The electronics of a camera drone sit under a clear dome. This flat ring is bonded under the dome's flange and holds it on the aircraft.
- Flange: 181 mm outside.
- Eight posts stand at radius 79 mm, 45 degrees apart. Each has a 6 mm shoulder on which the ring rests, then a neck 3 mm across and 2.2 mm high, then a head 5.4 mm across.
- Motor leads hang down inside the ring, out to radius 73.5.
- The dome must come off and go on by hand, without tools or loose parts.
- Rotor vibration must not work it loose.
- Outdoor use, 300 a year.

A short twist is the simplest hand motion that eight headed posts allow, so the ring is a bayonet. It is milled from 2 mm polycarbonate, which fits under the heads with 0.2 mm to spare and bends without cracking. A laser would char its edges, and the narrowest slit takes a 1 mm cutter.

Each post head enters through a 6.4 mm opening. A 5 degree turn then brings the neck along a 3.3 mm slot, where the head can no longer lift out. On 6 mm shoulders, 0.4 mm narrower than the opening, the ring would drop past as it goes on, and the dome would have to be held level at the necks, within 0.2 mm, while it is turned. A narrower opening is no cure: between the 5.4 mm head and a 6 mm shoulder there is only 0.3 mm a side, for play and ledge together. The posts' designer is therefore asked to widen the shoulders to 8 mm, which gives the ring a ledge of 0.8 mm on each side of the opening.

To hold that position, a 1 mm slit frees a tongue 2.35 mm wide along the bore. A bump on it stands 0.4 mm into the neck's way. Over 13.4 mm of length that bends the tongue to 0.8% strain, at about 2.5 N each. The bore is 150 mm, so the leads pass with 1.5 mm to spare.

CAD program (CadQuery, mm):

```python
"""Dome ring. Drops over the heads of the posts, and a short turn takes their necks past a detent on a sprung tongue."""

import math

import cadquery as cq

SHEET = 2  # thickness of the polycarbonate
ARMS = 8
DOME_FLANGE_D = 181
RING_BORE = 150
POST_R = 79
POST_NECK = 3
BAYONET_TURN, BAYONET_SLOT, BAYONET_ENTRY = 5, 3.3, 6.4  # the dome twists off its posts; the entry needs shoulders of 8 under it
TONGUE_ANGLE, TONGUE_SLIT, DETENT, DETENT_R, DETENT_AHEAD = 9, 1, 0.4, 1.2, 1.5  # a sprung detent in each slot
POST_ANGLES = [8 + k * 360 / ARMS for k in range(ARMS)]


def arc_slot(r, start, end, width):
    """A slot about the origin, between two angles."""

    def point(radius, angle, along=0):
        a = math.radians(angle)
        return (
            radius * math.cos(a) - along * math.sin(a),
            radius * math.sin(a) + along * math.cos(a),
        )

    half = width / 2
    middle = (start + end) / 2
    return (
        cq.Workplane("XY")
        .moveTo(*point(r + half, start))
        .threePointArc(point(r + half, middle), point(r + half, end))
        .threePointArc(point(r, end, half), point(r - half, end))
        .threePointArc(point(r - half, middle), point(r - half, start))
        .threePointArc(point(r, start, -half), point(r + half, start))
        .close()
        .extrude(SHEET)
    )


detent = (
    cq.Workplane("XY")
    .center(POST_R - POST_NECK / 2 + DETENT - DETENT_R, DETENT_AHEAD)
    .circle(DETENT_R)
    .extrude(SHEET)
)
entry = (
    cq.Workplane("XY")
    .center(RING_BORE / 2, 0)
    .slot2D(2 * POST_R - RING_BORE + BAYONET_ENTRY, BAYONET_ENTRY)
    .extrude(SHEET)
    .rotate((0, 0, 0), (0, 0, 1), BAYONET_TURN)
)
bayonet = (
    arc_slot(POST_R, 0, BAYONET_TURN, BAYONET_SLOT)
    .union(arc_slot(POST_R - (BAYONET_SLOT - TONGUE_SLIT) / 2, -TONGUE_ANGLE, 0, TONGUE_SLIT))
    .cut(detent)
    .union(entry)
)

ring = cq.Workplane("XY").circle(DOME_FLANGE_D / 2).circle(RING_BORE / 2).extrude(SHEET)
for angle in POST_ANGLES:
    ring = ring.cut(bayonet.rotate((0, 0, 0), (0, 0, 1), angle))

result = ring
```
